If a nitriding furnace's relief valve opens, this pipe leads the gas from the moving lid to a fixed catch pot.

Datum: where the pipe's axis crosses the inner face of the lid arm's back plate. That plate is 12.7 mm thick, and the pipe leaves it square.
- The pipe starts 10 mm inside the plate. A hose tail with a 16 mm shank is welded into its end.
- The pipe is welded into the plate and, 165 mm below the datum, into a stay that moves with the lid and steadies the upright leg.
- The pot's axis is upright, 143 mm behind the datum and 838 mm to the left, seen from inside the arm. Its rubber lip, for a 21.3 mm pipe, lies 325 mm below. The pipe must reach at least 15 mm past it.
- The lid rises 300 mm straight up, and the pipe leaves the pot and finds it again each time.
- Damp gas with ammonia, up to 4 m³/h, under 70 °C; loss under 0.3 kPa. No water may collect in the long run.
- 25 a year.

Stainless 304 resists the damp ammonia. The lip asks for 21.3 mm outside, and a 2.6 mm wall gives a 16.1 mm bore, which takes the hose tail's shank.

A single bent tube has no joints to leak. It runs back from the plate, turns along the arm and then drops upright into the pot, so it can slide in and out as the lid moves. Both bends have a 45 mm radius. The long run falls 17 mm in 838 mm, about 1 in 50, so water drains into the pot. The end reaches 20 mm past the lip. Cut square, its sharp edge would wear the lip each time the lid comes down, so the end has a smooth 1 mm chamfer outside. This narrows it to 19.3 mm where it enters the lip, and leaves 1.6 mm of the wall.

At 4 m³/h the gas moves at 5.5 m/s, and ½ × 1.2 × 5.5² = 18 Pa. Even a few times that, for 1.3 m of pipe and two bends, stays well under the limit.

The model, in FreeCAD:

```python
"""Vent pipe.

The origin is the centre of the end that takes the hose tail, 10 mm in front of the brief's datum.
y runs back through the plate, z up, and the pot lies toward -x.
"""

import math

import FreeCAD as App
import Part
from FreeCAD import Vector

T13 = 12.7
PIPE_D = 21.3
PIPE_WALL = 2.6
PIPE_BORE = PIPE_D - 2 * PIPE_WALL
RELIEF_AT = (240, -180)
UNION_L = 46
COOLER_L = 280
RELIEF_OUTLET_Z = 64
ARM_W = 660
ARM_INSIDE = ARM_W / 2 - T13
VENT_X, VENT_Z = RELIEF_AT[0] - UNION_L - COOLER_L - RELIEF_OUTLET_Z, 1900  # the datum's place from the furnace's axis, and its height above the floor
VENT_FALL = 17
VENT_DIP = 25
POT_AZ = 155
POT_R = 1090
POT_Z = 1430
POT_H = 150
PIPE_BEND_R, PIPE_STUB = 45, 10
LEAD_IN = 1  # chamfer on the lower end, smoothed so that it spares the pot's lip
X = Vector(1, 0, 0)
Y = Vector(0, 1, 0)
Z = Vector(0, 0, 1)


def radial(azimuth):
    return App.Rotation(Z, azimuth).multVec(X)


POT_TOP_Z, POT_AT = POT_Z + POT_H, radial(POT_AZ) * POT_R


def pipe_corners():
    """From the hose tail into the catch pot."""
    return [Vector(VENT_X, ARM_INSIDE - PIPE_STUB, VENT_Z), Vector(VENT_X, POT_AT.y, VENT_Z), POT_AT + Z * (VENT_Z - VENT_FALL), POT_AT + Z * (POT_TOP_Z - VENT_DIP)]


def bent_path(points, radius):
    """Straight runs joined by tangent arcs."""
    edges = []
    start = points[0]
    for before, at, after in zip(points, points[1:], points[2:]):
        back = (before - at).normalize()
        ahead = (after - at).normalize()
        half = back.getAngle(ahead) / 2
        setback = radius / math.tan(half)
        middle = at + (back + ahead).normalize() * (radius / math.sin(half) - radius)
        bend_start, bend_end = at + back * setback, at + ahead * setback
        edges.append(Part.LineSegment(start, bend_start).toShape())
        edges.append(Part.Arc(bend_start, middle, bend_end).toShape())
        start = bend_end
    edges.append(Part.LineSegment(start, points[-1]).toShape())
    return Part.Wire(edges)


def swept_circle(path, diameter):
    profile = Part.Wire([Part.makeCircle(diameter / 2, Vector(0, 0, 0), Y)])
    return path.makePipeShell([profile], True, False)


corners = pipe_corners()
path = bent_path([at - corners[0] for at in corners], PIPE_BEND_R)

result = swept_circle(path, PIPE_D).cut(swept_circle(path, PIPE_BORE))
end_edge = max(result.Edges, key=lambda edge: (round(-edge.CenterOfMass.z, 3), edge.Length))  # the lowest, and of those the outer one
result = result.makeChamfer(LEAD_IN, [end_edge])
Part.show(result)
```
